Two of these wheels carry and drive the front of a robot vacuum on hard floors. Datum: the wheel's middle plane, outboard positive, mm.

- Axle: steel, end Ø2.5, knurled over its last 4 and ending at +2.4. The wheel must turn with it and find its own position, with no gauge.
- Tyre: soft rubber, 4.5 wide, outside Ø22, bore Ø16.5. A groove round the middle of the bore is 0.4 deep, 0.8 wide at its floor and 1.6 at its mouth. The tyre must not creep or walk off.
- The axle's carrier stands at -3; outboard there is room to +7.
- Load: up to 6.4 N if the whole robot rests on one wheel; 71 mN m of torque if it alone jams.
- Dust, hair and grit.
- 400,000 a year.

The axle's end is the only reference, so the bore is blind. It runs 4.65 mm deep and stops on the axle at +2.4 mm, which fixes the track by itself. A 1 mm cap closes it.

Acetal is stiff and springy enough to stay tight on a small press fit. The bore is 2.48 mm, about 1% under the axle, and the knurl carries the torque. The hub is 5.8 mm across, which leaves a 1.7 mm wall round the bore.

The rim measures 17 mm, so the tyre is stretched by 3% when it goes on. A ridge 0.4 mm high fills the groove and keeps the tyre from walking sideways. Rim and hub are joined by a 1.4 mm web in the middle plane, which keeps the sections thin and even.

It is injection moulded, gated in the middle of the cap. The melt flows evenly down round the bore and leaves no weld line there to split under the press.

The model, in FreeCAD:

```python
"""Drive wheel. Its bore is blind, and stops on the axle's end."""

import math
import FreeCAD as App
import Part
from FreeCAD import Vector

END_D = 2.5
GRIP = 0.02
TYRE_W = 4.5
WHEEL_D = 17
TRACK = 23
AXLE_L = 27.8
WHEEL_HUB_D = 5.8
WHEEL_CAP = 1


def turned(*profile):
    """A profile of (radius, height) corners, revolved about z."""
    points = [Vector(r, 0, z) for r, z in profile]
    face = Part.Face(Part.makePolygon(points + points[:1]))
    return face.revolve(Vector(0, 0, 0), Vector(0, 0, 1), 360)


def bore(d, mouth, end, chamfer_size=0.3):
    """A hole with a lead-in at its mouth."""
    step = math.copysign(chamfer_size, end - mouth)
    return turned((0, mouth), (d / 2 + chamfer_size, mouth), (d / 2, mouth + step), (d / 2, end), (0, end))


def peg(foot, top, d):
    return turned((0, foot), (d / 2, foot), (d / 2, top - 0.3), (d / 2 - 0.3, top), (0, top))


def mirrored(half):
    """A profile from its upper half, for a wheel that is the same on both sides."""
    return [*half, *[(r, -z) for r, z in reversed(half) if z]]


rim, side, stop = WHEEL_D / 2, TYRE_W / 2, (AXLE_L - TRACK) / 2
wheel = turned(*mirrored([(0, side), (WHEEL_HUB_D / 2, side), (WHEEL_HUB_D / 2 + 0.1, 0.7), (rim - 1.5, 0.7), (rim - 1.4, side),
                          (rim - 0.3, side), (rim, side - 0.3), (rim, 0.8), (rim + 0.4, 0.4)]))
wheel = wheel.fuse(peg(side, stop + WHEEL_CAP, WHEEL_HUB_D)).removeSplitter()
wheel = wheel.cut(bore(END_D - GRIP, -side, stop))

result = wheel
Part.show(result)
```
